- Rear cap of a hollow robot joint: protects two circuit boards and takes heat from the drive's transistors. Technicians remove it first.
- Datum: the end face of the rear plate. Distances run rearward; x points to 0°.
- Rear plate: 38.38 mm pilot, 0.6 long, ahead of the datum; 40 mm body.
- Four M1.4 × 10 screws on 36 mm, at 0° and every 90°, into threads that start 4.3 ahead of the datum.
- Boards: 35.4 mm across, notched at the screws; tallest inner part at 4.9.
- Two cable sockets, 12.1 × 3.25 mm, reach 7.3, centred at x = -1.6, y = ±11.8. They must be reachable from behind.
- Transistors at x = -10, tops at 4.1, under a soft 1.5 mm heat pad.
- A 7.5 mm tube turns in the centre and ends at 7.8. A plastic bush of 9.8 mm nominal diameter, held in this cover, steadies it.
- The joint gets stood on its tail. 1,500 a year.

Heat and thin walls both call for metal, so the cover is a cup turned from 6061-T6. The room between the screw bosses is milled from inside, the windows and lugs from behind.

The side wall is 2 mm. The ceiling is 0.8 mm thick and starts at 5.2 mm, so the transistors press the pad down to 1.1 mm. The 0.55 mm skirt is slightly shorter than the pilot, so the cover seats on the end face and not on its rim.

Two windows of 13.4 × 4.5 mm leave about 0.6 mm round the sockets. The sockets are off centre, so a cover turned half round is 3.2 mm out and won't go on.

Six lugs, 2 mm high, end at 8 mm, beyond sockets and tube, and carry the joint when it stands on its tail. A 12 mm collar of the same height holds the bush, with a lip behind it. The screw heads are sunk 2 mm below the rear face.

CAD program (FreeCAD, mm):

```python
"""Cover."""

import math
import FreeCAD as App
import Part
from FreeCAD import Vector

SEAM = 0.12  # chamfer on each side of an outer seam
EDGE = 0.2
LEAD = 0.3  # lead-in of a seat
M1_4 = dict(d=1.4, pitch=0.3, drill=1.1, clear=1.6, head=2.6, key=1.3)
COUNTERBORE_D = 2.8
BODY_D = 40
FLANGE_PROUD = 1.1
BOSS_L = 2.9
RIM_L = 2.9
GEAR_HOUSING_L, MOTOR_HOUSING_L, REAR_PLATE_L, COVER_L = 5.1, 18.7, 3.7, 6.6
LUGS, LUG_W, LUG_H, LUG_ANGLE, LUG_R = 6, 3.8, 2.0, 15, 0.4
LUG_DEPTH = 3.0
TUBE_ROOM = 8.2
COVER_PILOT_D = 38.4
COVER_PILOT_L = 0.6
COVER_SEAM = 0.05
COVER_PCD, COVER_SCREWS, COVER_SCREW_SUNK = 36, 4, 3.4
COVER_BORE, COVER_T, COVER_BOSS_R, COVER_FILLET = 36, 0.8, 2.2, 1.7
TAIL_HUB_D = 12
BUSH_D = 9.8
BUSH_SUNK = 2.0
BUS_SOCKET_X, BUS_SOCKET_Y = -1.6, 11.8  # off centre, so that the cover goes over the sockets one way only
WINDOW, WINDOW_R = (13.4, 4.5), 1.1
RIM_Z = FLANGE_PROUD + BOSS_L
GEAR_HOUSING_Z = RIM_Z + RIM_L
MOTOR_HOUSING_Z = GEAR_HOUSING_Z + GEAR_HOUSING_L
REAR_PLATE_Z = MOTOR_HOUSING_Z + MOTOR_HOUSING_L
COVER_Z = REAR_PLATE_Z + REAR_PLATE_L + COVER_PILOT_L  # the face that the cover seats on
REAR_FACE_Z = REAR_PLATE_Z + REAR_PLATE_L + COVER_L
COVER_H = REAR_FACE_Z - COVER_Z
SKIRT_L = COVER_PILOT_L - COVER_SEAM
CEILING_H = COVER_H - COVER_T
AXIS = Vector(0, 0, 1)


def half_section(outside, inside):
    """The half section of a turned piece, with its chamfers."""
    corners = outside + inside[::-1]
    places = [Vector(d / 2, 0, z) for d, z, *_ in corners]
    points = []
    for i, (_, _, *size) in enumerate(corners):
        here = places[i]
        if size:
            for other in (places[i - 1], places[(i + 1) % len(places)]):
                points.append(here + (other - here).normalize() * size[0])
        else:
            points.append(here)
    return Part.Face(Part.makePolygon(points + points[:1]))


def upright_edges(shape):
    return [e for e in shape.Edges if e.BoundBox.ZLength > EDGE]


BUS_SOCKET_PLACES = [(BUS_SOCKET_X, way * BUS_SOCKET_Y) for way in (1, -1)]


def cover_room(play=0):
    """The room for the boards, between the cover's four screw bosses, less so much a side."""
    room = Part.makeCylinder(COVER_BORE / 2 - play, CEILING_H)
    boss = Part.makeCylinder(COVER_BOSS_R + play, CEILING_H, Vector(COVER_PCD / 2, 0, 0))
    for i in range(COVER_SCREWS):
        room = room.cut(boss.rotated(Vector(), AXIS, i * 360 / COVER_SCREWS))
    return room.makeFillet(COVER_FILLET - play, upright_edges(room))


BUSH_SEAT = CEILING_H + BUSH_SUNK
COVER_OUTSIDE = [(BODY_D, -SKIRT_L, SEAM), (BODY_D, COVER_H + LUG_H)]
COVER_TURNED_BORE = COVER_PCD - 2 * COVER_BOSS_R - 2 * EDGE
COVER_INSIDE = [(COVER_PILOT_D, -SKIRT_L, SEAM), (COVER_PILOT_D, 0), (COVER_TURNED_BORE, 0), (COVER_TURNED_BORE, CEILING_H), (BUSH_D, CEILING_H, LEAD), (BUSH_D, BUSH_SEAT),
                (TUBE_ROOM, BUSH_SEAT), (TUBE_ROOM, COVER_H + LUG_H, LEAD)]


def cover_lugs():
    r, w = BODY_D / 2, LUG_W / 2
    x = math.sqrt(r**2 - w**2)
    inner = r - LUG_DEPTH
    sides = Part.makePolygon([Vector(x, w, COVER_H), Vector(inner, w, COVER_H), Vector(inner, -w, COVER_H), Vector(x, -w, COVER_H)])
    rim = Part.Arc(Vector(x, -w, COVER_H), Vector(r, 0, COVER_H), Vector(x, w, COVER_H)).toShape()
    lug = Part.Face(Part.Wire(sides.Edges + [rim])).extrude(Vector(0, 0, LUG_H))
    lug = lug.makeFillet(1, [e for e in upright_edges(lug) if e.CenterOfMass.x < inner + EDGE])
    lug = lug.makeFillet(LUG_R, [e for e in upright_edges(lug) if e.CenterOfMass.x > x - EDGE])
    return [lug.rotated(Vector(), AXIS, LUG_ANGLE + i * 360 / LUGS) for i in range(LUGS)]


cover = half_section(COVER_OUTSIDE, COVER_INSIDE).revolve(Vector(), AXIS, 360)
cover = cover.cut(cover_room())

between = Part.makeCylinder(BODY_D / 2 + 1, LUG_H, Vector(0, 0, COVER_H))
between = between.cut(Part.makeCylinder(TAIL_HUB_D / 2, LUG_H, Vector(0, 0, COVER_H)))
for lug in cover_lugs():
    between = between.cut(lug)
cover = cover.cut(between)

for x, y in BUS_SOCKET_PLACES:
    window = Part.makeBox(*WINDOW, COVER_T, Vector(x - WINDOW[0] / 2, y - WINDOW[1] / 2, CEILING_H))
    cover = cover.cut(window.makeFillet(WINDOW_R, upright_edges(window)))

hole = Part.makeCylinder(M1_4["clear"] / 2, COVER_H + SKIRT_L, Vector(COVER_PCD / 2, 0, -SKIRT_L))
counterbore = Part.makeCylinder(COUNTERBORE_D / 2, COVER_SCREW_SUNK + LUG_H, Vector(COVER_PCD / 2, 0, COVER_H - COVER_SCREW_SUNK))
screw = hole.fuse(counterbore)
for i in range(COVER_SCREWS):
    cover = cover.cut(screw.rotated(Vector(), AXIS, i * 360 / COVER_SCREWS))

result = cover.removeSplitter()
Part.show(result)
```
